- Gripping surface of a prosthetic fingertip; it wears and has to be replaceable.
- Datum: the fingertip's axis, x from the bend behind the tip, z toward the nail.
- The hard fingertip ends in a flat at z = −1.8, from x = 3 forward. Its half width is 6 mm at the start, 5.9 at x = 9, 5.5 at x = 15 and 4.4 at x = 19.5, and it closes near x = 21.5.
- Behind the flat, the finger's belly reaches z = −5.8. The pad should carry that shape on.
- At x = 10 the flat has a 4.8 mm socket up to z = 2.2. From there a 1.9 mm hole for an M1.6 screw leads to the nail side.
- 50 N pressing, and the same sideways.
- Wet outdoor use, skin grease, −5 to 45 °C.
- 1,500 a year.

Grip and wear call for a solid rubber pad. NBR stands skin grease, and one small compression mould serves the whole yearly number.

The pad fills the missing belly of the fingertip. It is 4.3 mm deep at x = 9, so it can give round small objects, and thins toward the tip. It starts at x = 3.1, which leaves 0.1 mm to the step behind it. Its sides run flush with the hard part, so no edge catches on cloth.

Glue on the flat alone would leave sideways loads to peel at the edge. A boss 3.7 mm tall, tapering from 4.6 to 4.4 mm, therefore enters the 4.8 mm socket and keys the pad.

The boss has a 2.65 mm hole, 3.3 mm deep, for a bonded M1.6 insert. A screw from the nail side draws the pad onto its flat. For this the boss ends at z = 1.9, 0.3 mm short of the socket's end: were it as tall as its socket is deep, 4 mm, a boss moulded 0.2 mm too tall would stop on that end and hold the pad 0.2 mm off. Drawing the screw and cutting the glue line frees a worn pad.

The model, in build123d:

```python
"""Finger pad."""

import functools
import math
from build123d import *

ADD, CUT, KEEP = Mode.ADD, Mode.SUBTRACT, Mode.INTERSECT
FAR = 60  # reaches past any piece of the hand
TIP_BEND = 18
TIP = [(9, 5.9, -6.1, 5.2, 3.4, 4), (15, 5.5, -5.4, 4.4, 3.2, 4), (19.5, 4.6, -3.7, 3.6, 2.7, 3.2), (22, 3.2, -1.2, 2.8, 1.7, 1.5)]  # x, half width, low, high, half flat, belly
PAD_FROM = 3
PAD_Z = -1.8
PAD_BOSS_D = 4.6
PAD_BOSS_TOP = 1.9  # 0.3 short of the socket's end, so that the screw draws the pad onto its flat
PAD_INSERT = 2.6
TIP_SCREW_X = 10


def outline(*corners, blend=False):
    """A polygon; a third number rounds that corner, with an arc or with a blend."""
    ends = []
    for before, here, after in zip(corners[-1:] + corners[:-1], corners, corners[1:] + corners[:1]):
        at, radius = Vector(*here[:2]), here[2] if len(here) > 2 else 0
        back, on = (Vector(*before[:2]) - at).normalized(), (Vector(*after[:2]) - at).normalized()
        half = math.radians(back.get_angle(on)) / 2
        reach = radius / math.tan(half)
        middle = at if blend else at + (back + on).normalized() * radius * (1 / math.sin(half) - 1)
        ends.append((at + back * reach, middle, at + on * reach) if radius else (at,))
    with BuildSketch() as sketch:
        with BuildLine():
            for here, after in zip(ends, ends[1:] + ends[:1]):
                if len(here) == 3:
                    (Bezier if blend else ThreePointArc)(*here)
                Line(here[-1], after[0])
        make_face()
    return sketch.sketch


def section(x, sketch):
    return Plane.YZ.offset(x) * sketch


def block(xs, ys, zs, mode=ADD, at=Location()):
    with Locations(at * Pos(sum(xs) / 2, sum(ys) / 2, sum(zs) / 2)):
        Box(abs(xs[1] - xs[0]), abs(ys[1] - ys[0]), abs(zs[1] - zs[0]), mode=mode)


def boss(d, start, end, mode=ADD, at=Location()):
    run = Vector(end) - Vector(start)
    with Locations(at * Plane(Vector(start) + run / 2, z_dir=run).location):
        Cylinder(d / 2, run.length, mode=mode)


def bore(d, start, end, at=Location()):
    boss(d, start, end, CUT, at)


def turned(profile, mode=ADD, at=Location()):
    """Revolves a profile of (diameter, z) about z."""
    revolve(at * (Plane.XZ * outline(*((d / 2, *rest) for d, *rest in profile))), at.z_axis, mode=mode)


def facet(x, half, low, high, flat, belly):
    """A finger's section: a flat back between two chamfers, and a round belly."""
    shoulder = high - (half - flat)
    return section(x, outline((-half, low, belly), (half, low, belly), (half, shoulder, 2), (flat, high, 1.2), (-flat, high, 1.2), (-half, shoulder, 2), blend=True))


def tip_mitre():
    return Rot(0, -TIP_BEND / 2, 0) * facet(0, 6, -5.8, 6.3, 3.6, 4)


@functools.cache
def fingertip():
    with BuildPart() as tip:
        loft([tip_mitre(), *(facet(*row) for row in TIP)])
    return tip.part


@functools.cache
def make_finger_pad():
    with BuildPart() as pad:
        add(fingertip())
        block((PAD_FROM + 0.1, FAR), (-FAR, FAR), (-FAR, PAD_Z), KEEP)
        turned([(0, PAD_Z), (PAD_BOSS_D, PAD_Z), (PAD_BOSS_D - 0.2, PAD_BOSS_TOP), (0, PAD_BOSS_TOP)], at=Pos(TIP_SCREW_X, 0, 0))
        bore(PAD_INSERT + 0.05, (TIP_SCREW_X, 0, PAD_BOSS_TOP - 3.3), (TIP_SCREW_X, 0, FAR))
    return pad.part


result = make_finger_pad()
```
